- Under-deck half of a hatch latch: a quarter turn must draw the hatch down 1 mm onto its foam and hold it there.
- Pull at each latch: 15 N. The user should need no more than 0.1 N m.
- Datum: underside of the ABS deck, on the latch axis. The knob's stem ends 2.4 mm below it, 4.8 mm across, with flats 3.6 mm apart and a hole up the middle for a 2.2 mm screw.
- Open, the part must pass up through a keyway 10 mm wide, which ends 5 mm outboard of the axis. A rib of the hatch stands 12 mm inboard.
- Locked, it points along the boat, square to the keyway, and bears on the deck beside it.
- Two to a boat, 20,000 boats a year. Damp, with some grit.

It is an arm on a hub. The arm is 7 mm wide, so it passes the 10 mm keyway, and reaches 11 mm from the axis, short of the rib. Locked, about 6 mm of it lies beyond the keyway's edge.

The leading side of its top face is a ramp of 1.2 mm in 4.9 mm, or 14 degrees. That gives the 1 mm of draw with a little lead-in. With friction about as steep as the ramp, the turn takes 15 x tan 28° = 8 N. The foam is fully pressed while only the arm's tip bears on the keyway's edge, so the lever is about 10 mm: 0.08 N m. The knob's foot, 8 mm across, rubs on the hatch under the same pull: 15 x 0.25 x 3.4 mm = 0.01 N m more. That makes 0.09 N m, and the stem rubbing in the foam adds a little, so the limit of 0.1 N m is only just kept, and grit could take it past. Behind the ramp the face is flat, so the foam cannot turn the latch back.

The hub has a socket 2.4 mm deep with flats, 0.06 mm larger than the stem all round, so the stem's flats carry the torque and the screw only clamps. A floor of 1.4 mm takes the screw head. Acetal keeps the friction low. Ramp and socket both face up, so one core forms them.

CAD program (build123d, mm):

```python
"""Latch cam, locked: its arm points along y. z = 0 lies 7.4 above the deck's underside."""

import math
from build123d import *

WALL = 2.2
FINE_CLEAR = 2.5
SEAT_DEPTH = 5.2
STEM_D = 5
STEM_TAPER = 0.1
STEM_FLATS = 3.8
CAM_D = 7.6
CAM_REACH = 11
CAM_T = 3
CAM_SOCKET = 2.4
CAM_FLOOR = 1.4
CAM_TOP, CAM_RAMP, CAM_LIFT = -SEAT_DEPTH - WALL, 5.2, 1.3  # a ramp of 14 degrees: 0.09 N m locks it


def pegs(spots, d, tip, root, draft=0.7):
    """Round bosses or cores that are d across at the height tip, and widen toward root."""
    long, way = abs(root - tip), (0, 0, 1 if root > tip else -1)
    wide = d / 2 + long * math.tan(math.radians(draft))
    places = [Plane((x, y, tip), z_dir=way) for x, y in spots]
    return [Solid.make_cone(d / 2, wide, long, at) if draft else Solid.make_cylinder(d / 2, long, at) for at in places]


STEM_END = CAM_TOP - CAM_SOCKET


def stem_section(grow):
    with BuildSketch() as section:
        Circle(STEM_D / 2 + grow)
        Rectangle(STEM_FLATS + 2 * grow, 2 * STEM_D, mode=Mode.INTERSECT)
    return section.sketch


def cam_ramp():
    """What is cut from the cam's leading edge, so that it draws the hatch down."""
    with BuildPart() as ramp:
        with BuildSketch(Plane.XZ):
            Polygon((CAM_D / 2 - CAM_RAMP, CAM_TOP), (CAM_D / 2, CAM_TOP - CAM_LIFT), (CAM_D / 2, CAM_TOP), align=None)
        extrude(amount=-CAM_REACH - 1)
    return ramp.part


with BuildPart() as cam:
    with BuildSketch(Plane.XY.offset(CAM_TOP)):
        with Locations((0, CAM_REACH / 2 - 1.5)):
            SlotOverall(CAM_REACH + 3, CAM_D - 0.6, rotation=90)
    extrude(amount=-CAM_T)
    add(cam_ramp(), mode=Mode.SUBTRACT)
    add(pegs([(0, 0)], CAM_D - 0.14, STEM_END - CAM_FLOOR, CAM_TOP, 1))
    with BuildSketch(Plane.XY.offset(CAM_TOP)):
        add(stem_section(0.06 - STEM_TAPER))
    extrude(amount=-CAM_SOCKET, mode=Mode.SUBTRACT)
    add(pegs([(0, 0)], FINE_CLEAR, CAM_TOP, STEM_END - CAM_FLOOR, 0), mode=Mode.SUBTRACT)

result = cam.part
```
